An injection valve swings 60° between two stops, and a slotted light barrier must see light at both stops and dark on the way between. This part sits on the end of the valve's 8 mm stem, which has two flats 0.9 mm long, 2.2 and 2.6 mm from the axis, and is held by an M3 screw with a 7 mm washer. At mid-swing the 2.6 mm flat faces the sensor, whose gap is 2.4 mm wide and reaches from 10 to 14 mm from the axis. It can move at 700° a second; one per instrument makes 1,000 a year.

All it does is cast a shadow, so a flat sector laser-cut from 1 mm aluminium sheet is enough, with no bends and little inertia.

The sector spans 52°. At each stop the valve stands 30° from mid-swing, so the edge has passed the sensor's centre line by 4°, and the beam is open. The outer radius is 13.5 mm, which leaves 0.5 mm to the closed end of the gap.

The hole copies the stem's two unequal flats with 0.05 mm of play at each. Turned by half a revolution it does not go on, so after a repair a fitter cannot leave the sector on the far side of the stem, where the sensor would see light through the whole swing.

The sheet is 0.1 mm thicker than the flats are long, so the washer clamps the flag and not the stem. A 13 mm ring closes the hole all round, and the washer bears on it beside the flats. The cut edges are deburred.

CAD program (build123d, mm):

```python
"""Valve flag."""

import math
from build123d import *

RIGHT = (1, 0, 0)
BACK = (0, 1, 0)
UP = (0, 0, 1)
DOWN = (0, 0, -1)
CUT, KEEP = Mode.SUBTRACT, Mode.INTERSECT
STEM_D = 8
FLAG_FLATS, FLAG_R, FLAG_SPAN = (-2.2, 2.6), 13.5, 52  # two unequal flats key the flag; it darkens its sensor everywhere but at the two stops


def at(point, way=UP, across=None):
    """A place whose z runs along way."""
    return Plane(point, x_dir=across or (BACK if abs(way[0]) > 0.9 else RIGHT), z_dir=way).location


def polar(r, angle):
    return r * math.cos(math.radians(angle)), r * math.sin(math.radians(angle))


def sketch(corners):
    """A face from its corners (u, v), each with a radius if it is rounded."""
    if sum(a[0] * b[1] - a[1] * b[0] for a, b in zip(corners, corners[1:] + corners[:1])) < 0:
        corners = corners[::-1]
    points, runs = [Vector(c[:2]) for c in corners], []
    for k, corner in enumerate(corners):
        p, r = points[k], corner[2] if len(corner) > 2 else 0
        a, b = (points[k - 1] - p).normalized(), (points[(k + 1) % len(points)] - p).normalized()
        half = math.radians(a.get_angle(b)) / 2
        reach = r / math.tan(half)
        runs.append((p + a * reach, p + (a + b).normalized() * (r / math.sin(half) - r), p + b * reach) if r else (p,))
    with BuildSketch() as face:
        with BuildLine():
            for run, following in zip(runs, runs[1:] + runs[:1]):
                if len(run) == 3:
                    ThreePointArc(*run)
                if (following[0] - run[-1]).length > 1e-5:
                    Line(run[-1], following[0])
        make_face()
    return face.sketch


def prism(axis, start, end, corners, draft=0, mode=Mode.ADD, end_r=0):
    """Extrudes an outline along x, y or z from start to end; draft narrows it on the way, and end_r rounds its far edges."""
    k = "xyz".index(axis)
    spot = lambda level, u=0, v=0: Vector(*[u, v][:k], level, *[u, v][k:])
    plane = Plane(at(spot(start), tuple(spot(math.copysign(1, end - start)))))
    outline = sketch([(*tuple(plane.to_local_coords(spot(start, u, v)))[:2], *r) for u, v, *r in corners])
    with BuildPart() as tool:
        extrude(outline, amount=abs(end - start), taper=draft)
        if end_r:
            fillet(tool.faces().sort_by(Axis.Z)[-1].edges(), end_r)
    add(plane * tool.part, mode=mode)


def block(x0, x1, y0, y1, z0, z1, mode=Mode.ADD):
    with Locations(((x0 + x1) / 2, (y0 + y1) / 2, (z0 + z1) / 2)):
        Box(abs(x1 - x0), abs(y1 - y0), abs(z1 - z0), mode=mode)


def bosses(points, way, d, length, draft=0, mode=Mode.ADD):
    foot = (Align.CENTER, Align.CENTER, Align.MIN)
    with Locations(*[at(p, way) for p in points]):
        if draft:
            Cone(d / 2, d / 2 - length * math.tan(math.radians(draft)), length, align=foot, mode=mode)
        else:
            Cylinder(d / 2, length, align=foot, mode=mode)


with BuildPart() as flag:
    prism("z", -1, 0, [(0, 0), polar(2 * FLAG_R, -FLAG_SPAN / 2), polar(2 * FLAG_R, FLAG_SPAN / 2)])
    bosses([(0, 0, 0)], DOWN, 2 * FLAG_R, 1, mode=KEEP)
    bosses([(0, 0, 0)], DOWN, STEM_D + 5, 1)
    with BuildPart(mode=CUT):
        bosses([(0, 0, 0)], DOWN, STEM_D + 0.1, 1)
        block(FLAG_FLATS[0] - 0.05, FLAG_FLATS[1] + 0.05, -STEM_D, STEM_D, -1, 0, KEEP)

result = flag.part
```
